We need the underside of a camera drone's nose, carrying what sits inside. Datum: table z = 0, centreline x = 0, y rearward from the midpoint between the rotors.

- **Frame:** supports it at z 12.2 behind y -21.5, with 1.4 mm screw points at (-0.8, -17) and (8.3, -14.9). Its opening is 20 mm wide from y -13 to -31, widens to 24.8 mm at y -36.5 and ends at y -38.
- **Rotor rings:** their roots lie over the outer walls at z 27.2, behind y -45.6.
- **Camera:** trunnions 4 mm (left, +x) and 4.8 mm (right) on an axis at y -44, z 33.5, between cheeks at x ±9.5. A nose blow puts 10 N rearward on each. A 4.4 mm lug on the right one must stop at 90 degrees down.
- **Nose cover:** meets it at that axis; screws pass up at x ±11.7, y -50.3.
- **Gearbox foot:** sole at z 24.6, screws at x -3.1, y -32.0 and -21.4, locating hole 1.55 mm at (-0.6, -21.4), screw holes 1.6 mm. Left of x 1.1 its case reaches down to z 19.4 at y -26.7.
- **Downward camera:** at (-4.9, -26.6), body 6 mm square seated at z 17.5, barrel 4 mm.
- **Battery connector:** forward face at y -14.4, x -9.2 to -0.8, z 19.3 to 27.2, pushed forward at each battery change. The flight board above it needs its front edge, y -15, carried at z 27.2.

200,000 a year.

Camera, gearbox and sensor must keep their places relative to each other, so one ABS moulding carries all three. Walls are 1 mm.

The cheeks end in half seats of 4.2 and 5.0 mm at the tilt axis. They stand well ahead of the frame screws, so a rib 1.5 mm thick on each side carries the 10 N back along the floor.

Two bosses rise to z 24.6 for the gearbox screws. A 1.5 mm dowel beside one of them fits the foot's hole with 0.05 mm play and sets the gearbox's place before the screws are driven. One dowel can't keep it from turning; the far screw in its 1.6 mm hole does, to within 0.7 degrees. The downward camera sits in a round socket between two ribs and looks out through a 2.6 mm hole.

Two upright buttresses, 1.3 mm thick, stand against the battery connector, so the push goes into the floor and not into the connector's solder joints. A rib in the right cheek stops the lug.

CAD program (CadQuery, mm):

```python
"""Chin."""

import math
import cadquery as cq

WALL, GAP, DRAFT = 1, 0.1, 0.6
SHUT_OFF = 3.5  # the lean of an opening's edge where the mould's halves shut on each other
LEAN = math.tan(math.radians(SHUT_OFF))
PILOT_D = 1.1
CLEAR_D = 1.5
COUNTERBORE_D = 2.85
BOSS_D = 3.1
RING_BOTTOM = 21
SEAM = 27.2
BELLY = 7
NOSE_Y, TILT_Y, TILT_Z = -53.7, -44, 33.5
CHEEK_IN, CHEEK_CHAMFER, CHEEK_END, CHEEK_TIP = 9.5, 2.2, -46, -48.8
CUTOUT_LOW_Y = -36.8
CHIN_SILL = 22.1
TIP_SCREW, TIP_SEAT = (11.7, -50.3), 29
STEP_Y, STEP_HALF, CHIN_Z, CHIN_KNEE, CHIN_END = -21.5, 10, 12.2, (-31, 15.8), -13
PROW = [(-20.3, BELLY), (-37.5, RING_BOTTOM)]  # the belly rises to the nose
CHIN_SCREWS = [(-0.8, -17), (8.3, -14.9)]
CHIN_RIB = [(10.5, -36.2), (9.8, -31), (9.8, -17), (8.3, -17), (8.3, -31), (9.1, -36.2)]
CHIN_RIB_TOP = [(-37, 26.5), (-35, 26.5), (-32.5, 21.6), (-29.5, 19.6), (-26, 19.1), (-22, 19.1), (-17, 16)]
BUTTRESS_X, BUTTRESS_W, BUTTRESS_FOOT = (-9.1, -3.4), 1.3, -23.6  # they back the battery's header and carry the flight board's front edge
DOWN_CAMERA = (-4.9, -26.6, 17.5)
DOWN_CAMERA_W = 6
DOWN_BARREL = 4
DOWN_PINHOLE = 2.6
TRUNNION_D = 4
HOLLOW_TRUNNION_D = 4.8
TRUNNION_END = 11.9
STOP_W = 4.4
STOP_RIB = 1.5
STOP_RIB_Z = 1.6
MODULE = 0.3
PINION_TEETH = 10
IDLER_TEETH = 44
CAMERA_TEETH = 26
IDLER_ANGLE = -25
PIN_A_ANGLE = -15
FOOT_X = -3.1
FOOT_Z = 24.6
FOOT_SCREW_HALF = 5.3
DOWEL_X = -0.6
DOWEL_D = 1.5
FLIGHT_Z = 27.2
BLADE_HEADER_Y = -12.7
BLADE_HEADER_T = 3.4


def polar(r, angle):
    return cq.Vector(r * math.cos(math.radians(angle)), r * math.sin(math.radians(angle)))


def row(count, pitch):
    return [(k - (count - 1) / 2) * pitch for k in range(count)]


def both_sides(points):
    return [*points, *[(-p[0], *p[1:]) for p in reversed(points) if p[0]]]


def outline(points):
    """A face through points; a third number rounds that corner."""
    corners = [cq.Vector(p[0], p[1], 0) for p in points]
    sketch = cq.Sketch().face(cq.Wire.makePolygon(corners, close=True))
    for p in points:
        if len(p) > 2 and p[2] > 0:
            corner = cq.selectors.NearestToPointSelector((p[0], p[1], 0))
            sketch = sketch.vertices(corner).fillet(p[2]).reset()
    return sketch


def prism(plane, points, span, draft=0):
    return cq.Workplane(plane).workplane(offset=span[0]).placeSketch(outline(points)).extrude(span[1] - span[0], taper=draft)


def drafted(points, span):
    """An upright prism whose outline holds at the bottom and narrows upward."""
    return prism("XY", points, span, DRAFT)


def rib(x, y, span):
    """A block with its tip at span[0], which widens by the draft toward its root at span[1]."""
    return (
        cq.Workplane("XY")
        .workplane(offset=span[0])
        .center(sum(x) / 2, sum(y) / 2)
        .rect(abs(x[1] - x[0]), abs(y[1] - y[0]))
        .extrude(span[1] - span[0], taper=-DRAFT)
    )


def posts(places, d, span, draft=0.0, plane="XY"):
    """Round bosses or holes of diameter d at span[0], which widen by the draft toward span[1]."""
    length = span[1] - span[0]
    spots = cq.Workplane(plane).workplane(offset=span[0]).pushPoints([p[:2] for p in places])
    if not draft:
        return spots.circle(d / 2).extrude(length)
    end = d / 2 + abs(length) * math.tan(math.radians(draft))
    cone = cq.Solid.makeCone(d / 2, end, abs(length), cq.Vector(0, 0, 0), cq.Vector(0, 0, math.copysign(1, length)))
    return spots.eachpoint(lambda place: cone.moved(place), True, combine=True)


def pilots(places, mouth, floor):
    """Blind holes for thread-forming screws, with a lead-in."""
    holes = posts(places, PILOT_D, (floor, mouth))
    return holes.union(posts(places, PILOT_D, (mouth + math.copysign(0.3, floor - mouth), mouth), 25))


def nose_facets(inset):
    """All that lies behind the cheeks' rounded, chamfered tips."""
    def side(x, cut):
        front, top = NOSE_Y + 1.08 * inset + cut, 44 - 1.2 * inset - 2.4 * cut
        over = [(front, TILT_Z), (front + 0.7, top - 0.4, 7 - inset - 1.6 * cut), (-30, top + 3.2 + 1.8 * cut), (-10, 52), (60, 52)]
        under = [(60, CHIN_Z + inset), (STEP_Y + 0.2 * inset, CHIN_Z + inset), (CHIN_KNEE[0] + 0.5 * inset, CHIN_KNEE[1] + 0.9 * inset),
                 (PROW[1][0] + 0.5 * inset, PROW[1][1] + 0.95 * inset), (front + 0.4, 25.5 + inset - 0.2 * cut, 3 - inset)]
        return outline(over + under).moved(cq.Location(cq.Vector(0, 0, x)))
    flat = CHEEK_IN + 0.6
    sides = [side(-16, CHEEK_CHAMFER), side(-flat, 0), side(flat, 0), side(16, CHEEK_CHAMFER)]
    return cq.Workplane("YZ").placeSketch(*sides).loft(ruled=True)


def cutout(inset, rear):
    """The camera's room between the cheeks, with draft both ways from the tilt axis."""
    levels = [(10, 0.25), (TILT_Z, 0), (50, 0.25)]
    sections = [
        outline(both_sides([(CHEEK_IN + inset + lean, -60), (CHEEK_IN + inset + lean, rear + inset + lean, 0.6 + inset)]))
        .moved(cq.Location(cq.Vector(0, 0, z)))
        for z, lean in levels
    ]
    return cq.Workplane("XY").placeSketch(*sections).loft(ruled=True)


def jaw_side(inset):
    return both_sides([(14.6 - inset, TILT_Z + 1), (14.3 - inset, SEAM, 30), (13.3 - inset, RING_BOTTOM), (13.1 - inset, 8)])


def jaw(inset):
    """The nose below the seam."""
    return (
        prism("XZ", jaw_side(inset), (-CHIN_END - inset, 60))
        .intersect(nose_facets(inset))
        .cut(cutout(inset, CUTOUT_LOW_Y))
    )


def chin_plan(gap):
    return both_sides([(STEP_HALF - gap, CHIN_END), (STEP_HALF - gap, CHIN_KNEE[0] - gap), (12.4 - gap, -36.5 - gap), (12.4 - gap, -38 - gap), (20, -38 - gap), (20, -60)])


TIP_SCREWS = both_sides([TIP_SCREW])


def trunnion_seats():
    seat = posts([(TILT_Y, TILT_Z)], TRUNNION_D + 0.2, (CHEEK_IN - 0.5, CHEEK_IN + 1.2), plane="YZ")
    return seat.union(posts([(TILT_Y, TILT_Z)], HOLLOW_TRUNNION_D + 0.2, (-CHEEK_IN - 1.2, 0.5 - CHEEK_IN), plane="YZ"))


def chin_openings():
    """The outer walls end under the ring roots, and the camera swings through over the rear wall."""
    top, crest = TILT_Z + 2, CHIN_RIB_TOP[0][1]
    edge = lambda y, foot: [(y - (top - foot) * LEAN, top), (y, foot)]
    side = [(CHEEK_IN - 0.55, CHIN_SILL), (CHEEK_IN - 0.55 + (crest - CHIN_SILL) * LEAN, crest), (CHEEK_IN + 1.3, crest), (CHEEK_IN + 1.3, top)]
    openings = (
        prism("YZ", [*edge(CUTOUT_LOW_Y - 0.7, CHIN_SILL), (CUTOUT_LOW_Y + 2, CHIN_SILL), (CUTOUT_LOW_Y + 2, top)], (-20, 20))
        .intersect(prism("XZ", both_sides(side), (0, 60)))
    )
    for x, rear in (((CHEEK_IN + 1.2, 30), 0), ((-30, -CHEEK_IN - 1.2), TILT_Y), ((-30, -TRUNNION_END - 0.3), 0)):
        openings = openings.union(prism("YZ", [*edge(CHEEK_END + 0.25, SEAM - GAP), (rear, SEAM - GAP), (rear, top)], x))
    return openings.union(trunnion_seats())


def cheek_fillings(way):
    """Solid cheek tips for the screws and a stop rib for the camera; way is 1 above the tilt axis, -1 below"""
    far, stop = TILT_Z + way * 14, TILT_Y + STOP_W / 2 + 0.05
    tips = prism("YZ", [(-60, TILT_Z), (CHEEK_TIP, TILT_Z), (CHEEK_TIP + 0.2, far), (-60, far)], (-20, 20))
    return tips.union(prism("YZ", [(stop, TILT_Z + way * STOP_RIB_Z), (stop + STOP_RIB, TILT_Z + way * STOP_RIB_Z), (stop + STOP_RIB + 0.13, far), (stop - 0.13, far)], (-20, -CHEEK_IN)))


TILT_AXIS = cq.Vector(TILT_Y, TILT_Z)
IDLER_AXIS = TILT_AXIS + polar(MODULE * (CAMERA_TEETH + IDLER_TEETH) / 2, IDLER_ANGLE)
PIN_A = IDLER_AXIS + polar(MODULE * (IDLER_TEETH + PINION_TEETH) / 2, PIN_A_ANGLE)
FOOT_SCREWS, DOWEL = [(FOOT_X, PIN_A.x + v) for v in row(2, 2 * FOOT_SCREW_HALF)], (DOWEL_X, PIN_A.x + FOOT_SCREW_HALF)

hollow = (
    jaw(WALL)
    .cut(cheek_fillings(-1))
    .cut(posts(TIP_SCREWS, COUNTERBORE_D + 2 * WALL, (TIP_SEAT + 0.6, 20), DRAFT))
)
chin = (
    jaw(0)
    .cut(hollow)
    .intersect(prism("XY", chin_plan(GAP), (0, TILT_Z)))
    .cut(chin_openings())
    .cut(posts(TIP_SCREWS, COUNTERBORE_D, (TIP_SEAT, 20), DRAFT))
    .cut(posts(TIP_SCREWS, CLEAR_D, (20, 40)))
    .cut(posts(CHIN_SCREWS, CLEAR_D + 0.1, (0, 20)))
)

# Ribs that carry the cheeks back to the screws, buttresses for the battery's header, the gearbox's bosses and dowel, the downward camera's socket
x, y, z = DOWN_CAMERA
chin_rib = drafted(CHIN_RIB, (CHIN_Z, SEAM))
supports = (
    chin_rib.union(chin_rib.mirror("YZ"))
    .intersect(prism("YZ", [(CHIN_RIB_TOP[0][0], CHIN_Z), *CHIN_RIB_TOP, (CHIN_RIB_TOP[-1][0], CHIN_Z)], (-20, 20)))
)
back = BLADE_HEADER_Y - BLADE_HEADER_T / 2 + 0.05
slope = prism("YZ", [(back - 2, FLIGHT_Z), (BUTTRESS_FOOT, z + 1), (BUTTRESS_FOOT, FLIGHT_Z)], (-20, 20))
for u in BUTTRESS_X:
    left, right = (u + w for w in row(2, BUTTRESS_W))
    buttress = drafted([(left, BUTTRESS_FOOT), (right, BUTTRESS_FOOT), (right, back), (left, back)], (CHIN_Z, FLIGHT_Z))
    supports = supports.union(buttress.cut(slope))
supports = (
    supports
    .union(posts(FOOT_SCREWS, BOSS_D, (FOOT_Z, CHIN_Z), DRAFT))
    .union(posts([DOWEL], DOWEL_D + 0.7, (FOOT_Z, CHIN_Z), DRAFT))
    .union(posts([DOWN_CAMERA], DOWN_BARREL + 2 * WALL + 0.4, (z, CHIN_Z), DRAFT))
)
for way in (1, -1):
    near = y + way * (DOWN_CAMERA_W / 2 + 0.05)
    supports = supports.union(rib((BUTTRESS_X[0], BUTTRESS_X[1] + 0.3), (near, near + way * WALL), (z + 1.2, CHIN_Z)))

chin = (
    chin.union(supports.intersect(jaw(WALL / 2)))
    .union(posts([DOWEL], DOWEL_D, (FOOT_Z, FOOT_Z + 0.8)))
    .union(posts([DOWEL], DOWEL_D, (FOOT_Z + 0.8, FOOT_Z + 1.1), -35))
    .cut(pilots(FOOT_SCREWS, FOOT_Z, FOOT_Z - 3.8))
    .cut(posts([DOWN_CAMERA], DOWN_BARREL + GAP, (z - 1.5, z + 1)))
    .cut(posts([DOWN_CAMERA], DOWN_PINHOLE, (0, z)))
)

result = chin
```
